A rolling cart for cleanroom equipment has two side rails at the bottom and two at deck height. This part spans between them, two at each level, and one design must serve all four places.

- Side rails: 40 x 40 mm, 520 apart face to face, with an 8 mm slot along the middle of each face.
- Top and bottom faces flush with the side rails.
- Measured from the middle of the span: at the bottom level, castors with M8 stems sit underneath at 235 either side. At deck level, equipment mounts with M5 studs sit on top at 160 left and 59 right, and a bracket at 240 right. On one deck-level rail a small bracket also hangs on the inner face, at 87 left.
- Mount positions are set at assembly.
- Cart and load weigh up to 63 kg; on an uneven floor two castors carry it, 310 N each. A castor's wheel can stand 23 to any side of its stem.
- The frame must come apart again, and the side rails get no drilling.
- 1,200 a year.

Mounts that are set at assembly, in different places at each level, call for a slot rather than drilled holes. I take slotted 40 x 40 profile in 6063-T6, saw it to 520 and anodise it black. The same bar then takes castors below or equipment mounts on top.

The ends butt against the side rails, which must stay undrilled. So the joint has to sit inside this part. Near each end I bore an 18 mm hole, 29 deep, into one side face, centred 20 from the end. It takes an anchor barrel. An M6 bolt runs from it through the profile's 6.8 mm core and hooks into the side rail's slot. Both bores are in the same face, so the bar is bored in one clamping.

The castor sits 25 mm from the end and its wheel can stand 23 further in, so 310 N gives 15 N m at the joint. With 20 mm from bolt to edge, that pulls the M6 bolt with about 750 N. The castor's slot is in the underside, and the bore leaves that slot's lips whole.

CAD program (build123d, mm):

```python
"""Cross rail. It runs along z from one end, z = 0, so the middle of the span is z = 260.
The anchors' bores are in the -y face, a side face; the two x faces are the top and the underside."""

from build123d import *

PROFILE, PROFILE_R = 40, 2  # slot 8 profile
SLOT_W, SLOT_LIP, SLOT_DEEP = 8.2, 4.5, 12.2
SLOT_ROOM, SLOT_SHOULDER, SLOT_FLOOR = 20.4, 8, 12
CORE_D, VOID, VOID_R, VOID_PITCH = 6.8, 6.8, 1, 30.2
LIGHT_WALL, LIGHT_SHOULDER, LIGHT_FLOOR = 1.5, 8.7, 13.4  # a lighter profile with hooked lips and hollow corners, not used for this part
CART_W = 600
HALF = PROFILE / 2
SLOT_SIDE = [(SLOT_W / 2, HALF), (SLOT_W / 2, HALF - SLOT_LIP), (SLOT_ROOM / 2, HALF - SLOT_LIP), (SLOT_ROOM / 2, HALF - SLOT_SHOULDER), (SLOT_FLOOR / 2, HALF - SLOT_DEEP)]
LIGHT_SLOT_SIDE = [*SLOT_SIDE[:2], (SLOT_W / 2 + LIGHT_WALL, HALF - SLOT_LIP), (SLOT_W / 2 + LIGHT_WALL, HALF - LIGHT_WALL), (SLOT_ROOM / 2, HALF - LIGHT_WALL),
                   (SLOT_ROOM / 2, HALF - LIGHT_SHOULDER), (LIGHT_FLOOR / 2, HALF - SLOT_DEEP)]
CROSS_RAIL_L = CART_W - 2 * PROFILE
ANCHOR_AT = 20
ANCHOR_D, ANCHOR_DEEP = 18, 29
NEAR = (0, -1, 0)


def along(at, way, x=None):
    """A place whose z axis points this way."""
    return Location(Plane(origin=at, x_dir=x, z_dir=way))


length = CROSS_RAIL_L
anchors = (ANCHOR_AT, CROSS_RAIL_L - ANCHOR_AT)
light = False

side = LIGHT_SLOT_SIDE if light else SLOT_SIDE
with BuildPart() as bar:
    with BuildSketch():
        RectangleRounded(PROFILE, PROFILE, PROFILE_R)
        with PolarLocations(0, 4):
            Polygon(*side[::-1], *[(-x, y) for x, y in side], align=None, mode=Mode.SUBTRACT)
        if light:
            with GridLocations(VOID_PITCH, VOID_PITCH, 2, 2):
                RectangleRounded(VOID, VOID, VOID_R, mode=Mode.SUBTRACT)
        Circle(CORE_D / 2, mode=Mode.SUBTRACT)
    extrude(amount=length)
    for z in anchors:
        with Locations(along((0, -HALF, z), NEAR)):
            Hole(ANCHOR_D / 2, ANCHOR_DEEP)

result = bar.part
```
